Dirty air must not creep round the edge of a filter that the owner slides down into a robot's dust bin, and this seal on the front of the filter's flange prevents it at the floor and both side walls; the top is sealed by the bin's cover. From the middle of the bin's floor, the side walls stand 67.8 mm out at the bottom and 68.4 mm at the top, 36.2 mm up, and the hard flange stays 0.15 mm clear of them. A washable mesh frame covers the flange's middle, out to 64.9 mm on each side and from 1.8 mm above the floor, and fixed guides leave 2.1 mm in front of the flange at the floor and 2.4 mm near the top. Dust is fine and dry, the pressure 1,300 Pa, and the yearly need 100,000.

The seal must rub along two walls each time the filter goes in, so it is felt, which slides, gives way and fills with dust instead of leaking. Foam would drag and tear here.

Only three sides need it, and the mesh frame takes up the middle. That leaves a U, die cut in one piece from 2 mm felt, with no joints at the bottom corners. Two millimetres fit the guides with 0.1 mm to spare at the floor and more above.

The legs lean outward with the walls. At the bottom the felt reaches 68.25 mm and at the top 68.9 mm, so it presses into the wall by about 0.5 mm over its whole height; below, it reaches 0.5 mm past the floor line for the same reason. The inner edge keeps 0.1 mm from the mesh frame, which can be pulled off without lifting the felt. The legs come out 3.3 to 3.9 mm wide, most of it glued to the flange.

The part in build123d (millimetres):

```python
"""Filter felt, drawn lying flat: x runs from the middle of the bin, y up from its floor, z forward from the flange."""

import math
from build123d import *

THIN = 1.6
PORT_Z = 30.3
GASKET_SET = 2.7
BIN_Z = PORT_Z + GASKET_SET
BIN_TOP = 70.8
BIN_X = 70


def handed(corners, side):
    return [(side * x, *rest) for x, *rest in corners]


def headings(corners):
    """For each corner: its point, its radius, the way in, the way out and the turn between them."""
    points = [Vector(c[0], c[1]) for c in corners]
    for k, point in enumerate(points):
        come, go = (point - points[k - 1]).normalized(), (points[(k + 1) % len(points)] - point).normalized()
        yield point, corners[k][2] if len(corners[k]) > 2 else 0, come, go, math.atan2(come.cross(go).Z, come.dot(go))


def grown(corners, grow):
    """Corners (x, y) or (x, y, radius), offset outward."""
    hand, out = math.copysign(1, sum(turn for *_, turn in headings(corners))), []
    for point, r, come, go, turn in headings(corners):
        point += Vector(come.Y + go.Y, -come.X - go.X) * (hand * grow / (1 + come.dot(go)))
        out.append((point.X, point.Y, r and max(r + grow * math.copysign(1, turn * hand), 0.3)))
    return out


def outline(corners, z=0, grow=0):
    """A sketch at height z through rounded corners."""
    bends = []
    for point, r, come, go, turn in headings(grown(corners, grow)):
        point += Vector(0, 0, z)
        reach = r * math.tan(abs(turn) / 2)
        bends.append((point - come * reach, point + (go - come).normalized() * (r / math.cos(turn / 2) - r), point + go * reach))
    edges = []
    for (start, middle, end), following in zip(bends, bends[1:] + bends[:1]):
        if (end - start).length > 1e-6:
            edges.append(Edge.make_three_point_arc(start, middle, end))
        if (following[0] - end).length > 1e-6:
            edges.append(Edge.make_line(end, following[0]))
    return Face(Wire(edges))


def slab(corners, z0, z1, grow=0, mode=Mode.ADD):
    """An outline extruded from z0 to z1."""
    return add(extrude(outline(corners, z0, grow), z1 - z0, dir=(0, 0, 1), mode=Mode.PRIVATE), mode=mode)


FILTER_HIGH = BIN_TOP - BIN_Z - THIN
FILTER_X = BIN_X - THIN - 0.15
FELT_T = 2
GRILLE_X = 64.9
FELT_SIDE = [(FILTER_X, -0.5, 0.5), (FILTER_X + 0.65, FILTER_HIGH, 0.5), (GRILLE_X + 0.1, FILTER_HIGH, 0.5), (GRILLE_X + 0.1, 1.7, 0.5)]
FELT = FELT_SIDE + handed(FELT_SIDE, -1)[::-1]  # its edge seals on the bin's floor and walls

with BuildPart() as felt:
    slab(FELT, 0, FELT_T)

result = felt.part
```
